- Turns the cam that locks a drone's folding arm, by hand, perhaps in gloves, and shows whether it is locked.
- Shaft: 7.95 mm, standing 6 mm out of a flat cheek. It has a flat 3.3 mm from its axis, from 0.6 mm off the cheek to the end.
- Keep 0.2 mm off the cheek.
- Stop: a fixed 2.5 mm pin, 6.5 mm from the shaft's axis, stands 2 mm out of the cheek. When locked it lies 90° round from the flat's direction. The knob must stop there and again after half a turn.
- A cover beside it leaves an opening 16 mm high, centred on the shaft.
- Must come off for service. Outdoor use.
- 640 a year.

The opening allows 16 mm, so the knob is 15 mm across and 9.5 mm long, turned from 6061 bar. A blind bore, 8 mm wide and 6 mm deep, takes the 5.8 mm of shaft that reaches into it. An M3 set screw, 3 mm from the inner face, presses on the shaft's flat, so the knob can't slip round and still comes off with a key.

The stop costs no extra piece. I mill the inner face back by 2.2 mm on one side, up to a straight edge 1.25 mm past the axis. That is half the stop pin's width, so the edge meets the pin at both ends of exactly half a turn. The pin reaches 1.8 mm into the step and clears its floor by 0.4 mm.

On the crown an arrow is left standing 1.5 mm high. It points the way the flat faces, so the lock's state can be seen and felt. Red anodising makes the knob easy to find.

The model, in CadQuery:

```python
"""Lock knob. Its inner face, 0.2 mm off the cheek, is z = 0, and the shaft's flat faces +x."""

import cadquery as cq

LEAD_IN = 0.4


def both_sides(corners):
    """An outline that is symmetric about its x axis, from its upper half."""
    return [*corners, *[(x, -y) for x, y in reversed(corners)]]


LOCK_D = 8
KNOB_D = 15
KNOB_L = 9.5
KNOB_BORE_L = 6
KNOB_SCREW = 3
KNOB_CROWN, POINTER = 8, [(7, 0.6), (-2.5, 2.6)]  # a raised arrow, which points the way the shaft's flat faces
POINTER_R = 1
STOP_D = 2.5
KNOB_STEP = 2.2

KNOB_PROFILE = [(KNOB_D / 2 - 0.4, 0), (KNOB_D / 2, 0.4), (KNOB_D / 2, KNOB_L - 3), (KNOB_D / 2 - 3, KNOB_L)]

knob = (
    cq.Workplane("XZ")
    .polyline([(0, KNOB_BORE_L), (LOCK_D / 2, KNOB_BORE_L), (LOCK_D / 2, LEAD_IN), (LOCK_D / 2 + LEAD_IN, 0), *KNOB_PROFILE, (0, KNOB_L)])
    .close()
    .revolve(360, (0, 0, 0), (0, 1, 0))
)

pointer = (
    cq.Workplane("XY", origin=(0, 0, KNOB_CROWN))
    .polyline(both_sides(POINTER))
    .close()
    .extrude(KNOB_L - KNOB_CROWN)
    .edges("|Z and <X")
    .fillet(POINTER_R)
)
waste = cq.Workplane("XY", origin=(0, 0, KNOB_CROWN)).circle(KNOB_D).extrude(KNOB_L - KNOB_CROWN).cut(pointer)

step = cq.Workplane("XY", origin=(STOP_D / 2 - KNOB_D / 2, 0, 0)).box(
    KNOB_D, KNOB_D + 1, KNOB_STEP, centered=(True, True, False)
)

screw_hole = cq.Workplane("YZ", origin=(KNOB_D / 2, 0, KNOB_SCREW)).circle(3 / 2).extrude(-(KNOB_D / 2 - 3))

result = knob.cut(waste).cut(step).cut(screw_hole)
```
